Three cameras on the robot look out through round panes, and each pane needs a frame in its housing wall.

Take the wall's outer face as zero, outward positive.
- Wall: aluminium, 8 thick, with a round hole of 60 mm.
- Pane: toughened glass, 56.4 mm across and 6 thick. It must lie sheltered from knocks, and go in from outside.
- Camera: the front of the nearest lens is at −10. Keep at least 40 mm clear in front of it.
- The smallest housing has a front face only 86 mm high, with the hole in its middle.

Loads are spray, hose-down cleaning and bumps; there is no inner pressure. The joint must be tight to IP65. We need 600 a year.

Pane, hole and lens are all round, so the frame is turned from 6061-T6 and anodised. It matches the aluminium wall in thermal growth.

A spigot of 59.9 mm enters the hole by 7 mm. It centres the frame and stops 3 mm short of the nearest lens. The flange is 84 mm across, which just fits the 86 mm face and covers 12 mm of wall all round. Frame and glass are both bedded in epoxy, which seals them without screws or a gasket.

The glass drops in from outside into a pocket of 57 mm, on to a ledge at +5. The ledge's bore of 46 leaves the view free and still carries the glass on 5 mm all round. The rim rises to +14, so the glass lies 3 mm below it and the rim takes the bumps. Its outer edge has a 2.5 mm chamfer.

The model, in build123d:

```python
"""Window bezel."""

import math
from build123d import *

def sin(degrees):
    return math.sin(math.radians(degrees))


def cos(degrees):
    return math.cos(math.radians(degrees))


LEAD_IN = 0.5
BEZEL_SEAT = 60
BEZEL = [(46, -7), (BEZEL_SEAT - 0.1, -7), (BEZEL_SEAT - 0.1, 0), (84, 0), (84, 14, -2.5), (57, 14, -1), (57, 5), (46, 5)]


def outline(points, plane=Plane.XY):
    """The face inside an outline, with its corners rounded or chamfered."""
    spots, corners, edges = [Vector(p[0], p[1]) for p in points], [], []
    for k, here in enumerate(spots):
        size = points[k][2] if len(points[k]) > 2 else 0
        back, on = (spots[k - 1] - here).normalized(), (spots[(k + 1) % len(spots)] - here).normalized()
        half = back.get_angle(on) / 2
        reach = size * cos(half) / sin(half) if size > 0 else -size
        corners.append((here + back * reach, here + (back + on).normalized() * (size / sin(half) - size) if size > 0 else None, here + on * reach))
    for k, (start, middle, end) in enumerate(corners):
        if (start - corners[k - 1][2]).length > 1e-6:
            edges.append(Edge.make_line(corners[k - 1][2], start))
        if (end - start).length > 1e-6:
            edges.append(Edge.make_line(start, end) if middle is None else Edge.make_three_point_arc(start, middle, end))
    return plane * Face(Wire(edges))


def with_lead_ins(section, size):
    """A section by radius, with a chamfer on each square outside corner that has no corner size of its own."""
    spots = [Vector(p[0] / 2, p[1]) for p in section]
    sense = sum(spots[k - 1].cross(p).Z for k, p in enumerate(spots))
    out = []
    for k, p in enumerate(spots):
        a, b = p - spots[k - 1], spots[(k + 1) % len(spots)] - p
        square = p.X > 0 and a.cross(b).Z * sense > 0 and abs(a.dot(b)) < 1e-6 and min(a.length, b.length) > 1.9
        out.append((p.X, p.Y, section[k][2] if len(section[k]) > 2 else -size * square))
    return out


def turned(section, plane=Plane.XY, lead_in=LEAD_IN, mode=Mode.ADD):
    """Revolves a section about the plane's z."""
    revolve(outline(with_lead_ins(section, lead_in), Plane(plane.origin, plane.x_dir, -plane.y_dir)), Axis(plane.origin, plane.z_dir), mode=mode)


with BuildPart() as p:
    turned(BEZEL)

result = p.part
```
